We need 2,000 racks a year, two for each fruit gripper, to move a jaw 9 mm from shut to open. The pinion's axis is z and the jaw slides along x. The stainless pinion has 32 teeth of module 0.6 at 20°, with its pitch line at y = 9.6 mm and its face from z = 96.5 to 102.5. The jaw's underside is at z = 114.5, with two M2 clearance holes at x = 8 and 15, y = 11 (jaw shut), and a shoulder at y = 13 to locate the rack's back. The rack runs in a slot 5 mm wide, centred on y = 11, whose floor is at z = 94. The slot's round ends, centred on x = −10.7 and 27.5, must stop the rack at both ends of its travel. The drive pushes with 31 N, in damp air and with hardly any grease.

Brass runs against a stainless pinion with little grease and does not seize. C360 also comes as flat bar, so a 20 × 4 mm section needs only sawing to length, toothing and tapping.

The 20 mm side hangs from the jaw down past the pinion and leaves 0.5 mm above the slot's floor. The 4 mm thickness lies between the jaw's shoulder at y = 13 and the tooth tips at y = 9, with 0.5 mm of air each side in the slot.

Square corners on a 4 mm bar meet the slot's round ends 1.5 mm beyond their centres. With the first centre moved to x = −11.0, as asked below, that is at x = −12.5 and 29. Less the 9 mm of travel, that gives a length of 32.5 mm, and the rack is its own stop.

Nine tooth gaps, from x = −11.3 to 3.8, cover the stroke; the rest stays solid under the screws. Two M2 threads, 5.5 mm deep, enter the top edge. Behind the gaps 2.65 mm of brass remains.

The first gap's mouth reaches x = −12.03. A rack that ended at x = −12.2, to suit a slot centred on x = −10.7, would have a stop's corner only 0.17 mm thick at y = 9. Under the 31 N it would bend at about 30 MPa, which brass bears, but deburring or a knock could take it off. So this end stands 0.3 mm further out, at x = −12.5. That leaves a whole tooth there, 0.47 mm thick at its tip, and about halves the stress. The gripper head's designer is asked to move the centre of the slot's round end by the same 0.3 mm, from x = −10.7 to −11.0; without that, the jaw stops 0.3 mm short of shut.

The part in CadQuery (millimetres):

```python
"""Rack."""

import math
import cadquery as cq

PITCH = {2: 0.4}
RAIL_AT = 108  # the jaw's guide rail lies on the gripper's head at this height
BLOCK_HEIGHT = 8  # miniature profile rail, size 7
JAW_AT, JAW_LIP = RAIL_AT + BLOCK_HEIGHT, 1.5
MODULE, TEETH, BACKLASH = 0.6, 32, 0.06  # pinion
START, END, THICK, WIDTH = -12.5, 20, 4, 20  # START leaves a whole tooth outside the first gap, as the stop's corner
GAPS = (-6, 2)
SCREWS = (8, 15)

PITCH_RADIUS = MODULE * TEETH / 2
RACK_LINE = PITCH_RADIUS - MODULE + THICK / 2
RACK_TOP = JAW_AT - JAW_LIP
RACK_POINTS = [(x, RACK_LINE) for x in SCREWS]

m, slope = MODULE, math.tan(math.radians(20))
half = math.pi * m / 4 + BACKLASH / 2
gaps = [
    (k * math.pi * m + side * (half - slope * y), PITCH_RADIUS + y)
    for k in range(GAPS[0], GAPS[1] + 1)
    for side, y in ((-1, -m), (-1, 1.25 * m), (1, 1.25 * m), (1, -m))
]
bottom, top = RACK_LINE - THICK / 2, RACK_LINE + THICK / 2

rack = (
    cq.Workplane("XY", origin=(0, 0, RACK_TOP - WIDTH))
    .polyline([(START, bottom), *gaps, (END, bottom), (END, top), (START, top)])
    .close()
    .extrude(WIDTH)
)

# jaw screws: the thread, then the tap drill's deeper hole
d, depth = 2, 5.5
for diameter, deep in ((d, depth), (d - PITCH[d], depth + 2 * PITCH[d])):
    rack = (
        rack.faces(">Z")
        .workplane(origin=(0, 0, RACK_TOP))
        .pushPoints(RACK_POINTS)
        .hole(diameter, deep)
    )

result = rack
```
